In a surgical robot's tower, a round post rises and falls on a rail fixed to an upright bar. This part holds the bar's top end between the tower's walls. The datum is the post's axis, x forward.

- Post: 119.5 mm across. It must never touch this part, as a load cell below senses the lift's force.
- Upright bar: 40 deep and 50 wide, centred at x −132. Its top face has two M8 threads at ±15 sideways and a hole for a 6 mm dowel between them.
- Walls: inner faces nominally 200 apart, as welded, so the gap varies by a millimetre or so. M6 screws come through both at x −125 and 45, and 6 mm dowels through the left one at x −100 and 20, all 10 above the bar's top face.
- Loads: 211 N from the bar in any horizontal direction. A 136 mm clamp on the post stops against the underside with up to 1,000 N.
- Quantity: 25 a year.

The walls are welded and will not be exactly 200 mm apart. I make the plate 198 mm wide, and shims of about 1 mm take up each side. It is 20 mm thick aluminium, so M6 threads 14 mm deep fit into its edges, and the screws pull the walls onto it.

The blank is laser cut. The large hole, the bar's screw holes and its dowel hole are then milled in one set-up, which fixes the bar's distance from the post's hole. It does not fix the bar's angle: the M8 screws have 0.5 mm of play at 15 mm from the dowel, and that is 4.4 mm at the post, more than its 2 mm gap. So the post must be centred in its hole with 2 mm feelers before these screws are tightened. Edge holes are drilled last, those for the dowels under size. They are reamed together with the wall's once the plate is shimmed and screwed in, as holes finished apart would not line up. The two wall dowels go into the left edge only, so the right side can follow the shims.

The post passes through a 123.5 mm hole with 2 mm all round. That hole is still smaller than the 136 mm clamp, so a ring 6 mm wide meets it and forms the upper stop. No separate stop is needed.

CAD program (CadQuery, mm):

```python
"""Guide plate."""

import cadquery as cq

PRESS = 0.02
TOWER_IN = 100
POST_TUBE = (120, 6)
POST_GROUND = 0.25
POST_D = POST_TUBE[0] - 2 * POST_GROUND
SHELF_T, SHELF_X, SHELF_SCREWS, SHELF_DOWELS = 20, (-152, 83), (-125, 45), (-100, 20)
SHIM_T = 1  # 0.5 to 2 as the welded tower turns out
SHELF_HALF = TOWER_IN - SHIM_T
POST_GAP = 2
UPRIGHT, UPRIGHT_SCREWS = (40, 50), (-15, 15)  # deep, wide
PITCH_OF = {1.6: 0.35, 2: 0.4, 2.5: 0.45, 3: 0.5, 4: 0.7, 5: 0.8, 6: 1, 8: 1.25, 10: 1.5, 12: 1.75}
CLEAR = {2: 2.4, 2.5: 2.9, 3: 3.4, 4: 4.5, 5: 5.5, 6: 6.6, 8: 9, 10: 11}


def on_side(xs):
    """Hole centres at mid-thickness of the +y side; z points into the work."""
    return cq.Workplane("XZ", origin=(0, SHELF_HALF, SHELF_T / 2)).pushPoints([(x, 0) for x in xs])


def drill_point(seats, d, depth):
    """The cone that a twist drill leaves under a blind hole."""
    cone = cq.Solid.makeCone(d / 2 - 0.1, 0, 0.3 * (d - 0.2), pnt=cq.Vector(0, 0, depth))
    return seats.eachpoint(lambda loc: cone.moved(loc))


def tap(seats, m, depth):
    """A blind thread; its core hole runs three pitches further."""
    core_d = round(m - PITCH_OF[m] + 0.01, 1)
    core = seats.circle(core_d / 2).extrude(depth + 3 * PITCH_OF[m])
    return seats.circle(m / 2).extrude(depth).union(core)


UPRIGHT_X = (SHELF_X[0], SHELF_X[0] + UPRIGHT[0])
UPRIGHT_PIN, UPRIGHT_BOLTS = (sum(UPRIGHT_X) / 2, 0), [(sum(UPRIGHT_X) / 2, y) for y in UPRIGHT_SCREWS]

shelf = (
    cq.Workplane("XY")
    .box(SHELF_X[1] - SHELF_X[0], 2 * SHELF_HALF, SHELF_T, centered=(False, True, False))
    .translate((SHELF_X[0], 0, 0))
    .edges("|Z")
    .fillet(3)
    .faces(">Z")
    .workplane(origin=(0, 0, 0))
    .pushPoints(UPRIGHT_BOLTS)
    .hole(CLEAR[8])
    .pushPoints([UPRIGHT_PIN])
    .hole(6 - PRESS)
    .pushPoints([(0, 0)])
    .hole(POST_D + 2 * POST_GAP)
)

threads = tap(on_side(SHELF_SCREWS), 6, 14)
shelf = shelf.cut(threads).cut(threads.mirror("XZ"))

pins = on_side(SHELF_DOWELS).circle((6 + PRESS) / 2).extrude(13)
shelf = shelf.cut(pins).cut(drill_point(on_side(SHELF_DOWELS), 6, 13))

result = shelf
```
